- Carries a rover's driven wheel and takes torque from its gear motor. Datum: the motor's face, z outward.
- Motor shaft: 8 mm, to z = 20 mm, with a flat 3 mm from the axis starting at z = 5 mm. Peak torque 3.6 N m. The shaft may carry no wheel load. The motor's boss, 22 mm wide, stands out to z = 2.5 mm.
- Two bearings 12 x 21 x 5 mm, at z = 5.5 to 10.5 and 15 to 20 mm, with a spacer between. Their inner rings are 14.9 mm across.
- Wheel: a web at z = 29 mm with four M3 clearance holes on a 15 mm circle, and a pocket 21.2 mm wide and 4 mm deep. The tyre's middle is at z = 9 mm.
- Load: 200 N on the wheel.
- The motor must pull off inward without a puller.
- Six a year.

The tyre's middle lies between the two bearings' middles, so neither carries more than the wheel's load. The inner one takes 179 N, and at its shoulder the journal bends with only 200 N × 11 mm = 2.2 N m. It can be small, but I prefer steel to aluminium: 3.6 N m on half of an 8 mm shaft's flat presses about 53 MPa on average, and with play in the bore each reversal is a knock. Free-cutting steel turns and broaches well, and zinc keeps off rust.

- The journal is 12.01 mm over its zinc, tight in both bearings. 5 µm of zinc adds 0.01 mm to the diameter, so it is turned to 12.00 mm. A 15 mm shoulder meets the outer one's inner ring and clears its outer ring. A circlip in a groove behind the inner one closes the stack.
- The D bore has 0.1 mm of play, so the motor slides out freely and passes on only torque. It engages over 14.5 mm.
- The first 2.5 mm of the bore is opened to 8.5 mm, because the shaft is still round there.
- The 21 mm flange is 8 mm thick, 4 mm of it in the wheel's pocket, and has four M3 threads.

The model, in FreeCAD:

```python
"""Wheel hub. Runs in two bearings of its own and slides on the motor's flat, so that the gearbox gives only torque."""

import math
import FreeCAD as App
import Part
from FreeCAD import Vector

TIGHT = 0.01  # by which a bearing is tight on a shaft or in a metal seat
PITCH = {2.5: 0.45, 3: 0.5, 4: 0.7, 5: 0.8, 6: 1, 6.35: 1.27, 12: 1, 16: 1, 22: 1.5}
BEARINGS = {  # bore, outside, width, inner ring
    "608": (8, 22, 7, 12.5), "6001": (12, 28, 8, 17.1), "6705": (25, 32, 4, 27.6), "6801": (12, 21, 5, 14.9), "6805": (25, 37, 7, 28.8)}
SHAFT_D = 8
SHAFT_FLAT = 3  # from the axis
HOUSING_L = 20
WHEEL_BEARINGS = (5.5, HOUSING_L - BEARINGS["6801"][2])  # where each begins
HUB_Z = (3, HOUSING_L, 21, 29)  # journal, shoulder, flange, end
HUB_D = (BEARINGS["6801"][0] + TIGHT, 15, 21)
HUB_GROOVE = (11.5, 1.1)  # for a circlip DIN 471, 12 x 1
HUB_PLAY = 0.1  # of the D bore on the motor's shaft
HUB_RELIEF = (8.5, 2.5)  # clears the round of that shaft
HUB_CIRCLE = 15
HUB_TAP = 4.5
Z = Vector(0, 0, 1)


def polar(r, angle):
    return r * math.cos(math.radians(angle)), r * math.sin(math.radians(angle))


def circle_of(d, count=4, start=45):
    return [polar(d / 2, start + k * 360 / count) for k in range(count)]


def bore(body, d, at, way, depth, lead=0):
    body = body.cut(Part.makeCylinder(d / 2, depth, at, way))
    if lead:
        body = body.cut(Part.makeCone(d / 2 + lead, d / 2, lead, at, way))
    return body


def tapped_hole(body, thread, at, way, depth):
    """A blind thread, with the tap drill's run-on and point."""
    core, run_on = thread - PITCH[thread], depth + 3 * PITCH[thread]
    body = bore(body, thread, at, way, depth)
    body = bore(body, core, at, way, run_on)
    return body.cut(Part.makeCone(core / 2, 0, 0.3 * core, at + way * run_on, way))


def turned(*points):
    """A body of revolution about z, from its (radius, z) corners."""
    corners = [Vector(r, 0, z) for r, z in points]
    half = Part.Face(Part.makePolygon(corners + corners[:1]))
    return half.revolve(Vector(0, 0, 0), Z, 360)


def steps(start, *stages, edge):
    """Corners of a stepped shaft from (diameter, end) stages, with its outer edges chamfered."""
    points, z = [], start
    for k, (d, end) in enumerate(stages):
        rises = k == 0 or stages[k - 1][0] < d
        falls = k == len(stages) - 1 or stages[k + 1][0] < d
        points += [(d / 2 - edge, z), (d / 2, z + edge)] if rises else [(d / 2, z)]
        points += [(d / 2, end - edge), (d / 2 - edge, end)] if falls else [(d / 2, end)]
        z = end
    return [(0, start), *points, (0, z)]


def hub_outline():
    return steps(HUB_Z[0], *zip(HUB_D, HUB_Z[1:]), edge=0.3)


def hub_bore():
    shaft = Part.makeCylinder((SHAFT_D + HUB_PLAY) / 2, HUB_Z[-1])
    flat = Part.makeBox(SHAFT_D, SHAFT_D, HUB_Z[-1], Vector(SHAFT_FLAT + HUB_PLAY / 2, -SHAFT_D / 2, 0))
    return shaft.cut(flat)


hub = turned(*hub_outline())
hub = hub.cut(hub_bore())
hub = bore(hub, HUB_RELIEF[0], Vector(0, 0, HUB_Z[0]), Z, HUB_RELIEF[1], 0.3)
groove_at = Vector(0, 0, WHEEL_BEARINGS[0] - HUB_GROOVE[1])
groove = Part.makeCylinder(HUB_D[0], HUB_GROOVE[1], groove_at)
groove = groove.cut(Part.makeCylinder(HUB_GROOVE[0] / 2, HUB_GROOVE[1], groove_at))
hub = hub.cut(groove)
for x, y in circle_of(HUB_CIRCLE):
    hub = tapped_hole(hub, 3, Vector(x, y, HUB_Z[3]), Vector(0, 0, -1), HUB_TAP)

result = hub.removeSplitter()
Part.show(result)
```
